- Leads compressed air from a small exhaust valve into a cylinder, and is the valve's only support.
- Cylinder side: a parallel 1/8 pipe thread to ISO 7-1 in aluminium, tapped 7.6 mm deep from a flat face. A 2.5 mm hole leads on from it.
- Valve side: a brass block with an M6 x 0.5 thread through a wall 4.55 mm thick, into a round room of 7.3 mm bore. A bonded seal, 6.7 x 11 x 1 mm, lies between block and nipple and must be centred.
- The block must end upright, whatever the start of either thread.
- 0.7 MPa, both ways, 5 to 60 °C, 2 million cycles.
- A spanner must reach it. Quantity: 2,000 a year.

The two threads differ in kind, and one of them has to allow setting by angle. A tapered R 1/8 thread does this: it tightens gradually, so its last turn can bring the block upright. The hexagon therefore stands 2.4 mm off the cylinder's face and never bottoms.

- Hexagon brass, 12.7 mm across flats, brings the spanner faces with it; only turning and nickel plating remain.
- On the block's side, a step of 6.5 mm diameter and 0.7 mm length centres the 6.7 mm seal and stays below the seal's 1 mm thickness.
- The M6 end reaches 4.7 mm into the block past the seal, the full depth of its wall and 0.15 mm into the room.
- Both threads have a 1.3 mm relief. At the smaller one, 5.3 mm across, the wall is still 1.4 mm.
- The 2.5 mm bore matches the hole that it feeds.

CAD program (CadQuery, mm):

```python
"""Nipple."""

from math import cos, radians
import cadquery as cq

EDGE = 0.5  # usual chamfer
HEX_BEVEL = 0.045  # of the width across flats: how far the corners of a hexagon are turned back
PILOT_D = 9.728
ORIFICE = 2.5
OUTLET = 6
RELIEF_W = 1.3
NIPPLE_AF, NIPPLE_H = 12.7, 3
NIPPLE_IN, NIPPLE_OUT, NIPPLE_RELIEF_D, OUTLET_RELIEF_D = 7.8, 5.7, 8.4, 5.3
BONDED_BORE = 6.7
CENTRING_D, CENTRING_L = BONDED_BORE - 0.2, 0.7  # the nipple's step inside the bonded seal


def half_section(*corners):
    """What a turned piece is revolved from: corners are (diameter, z)."""
    return cq.Workplane("XZ").polyline([(d / 2, z) for d, z in corners]).close()


def hexagon(across_flats, height):
    """A hexagon from z = 0 with its corners turned off at both ends."""
    corners, drop = across_flats / cos(radians(30)), HEX_BEVEL * across_flats
    turned = half_section(
        (0, 0), (across_flats - 0.2, 0), (corners + 0.2, drop),
        (corners + 0.2, height - drop), (across_flats - 0.2, height), (0, height),
    ).revolve(360, (0, 0, 0), (0, 1, 0))
    return cq.Workplane("XY").polygon(6, corners).extrude(height).intersect(turned)


step, tip = NIPPLE_H + CENTRING_L, NIPPLE_H + NIPPLE_OUT

# R 1/8 to M6 x 0.5, both set in thread sealant; the hexagon stands off the cylinder's face, so the taper's last turn sets the block upright
stem = half_section(
    (0, -NIPPLE_IN), (PILOT_D, -NIPPLE_IN), (PILOT_D, -RELIEF_W), (NIPPLE_RELIEF_D, -RELIEF_W), (NIPPLE_RELIEF_D, 0),
    (CENTRING_D, NIPPLE_H), (CENTRING_D, step), (OUTLET_RELIEF_D, step), (OUTLET_RELIEF_D, step + RELIEF_W),
    (OUTLET, step + RELIEF_W), (OUTLET, tip), (0, tip),
).revolve(360, (0, 0, 0), (0, 1, 0))

nipple = (
    hexagon(NIPPLE_AF, NIPPLE_H)
    .union(stem)
    .faces("<Z or >Z").edges().chamfer(EDGE)
    .faces(">Z").workplane(origin=(0, 0, 0)).hole(ORIFICE)
)

result = nipple
```
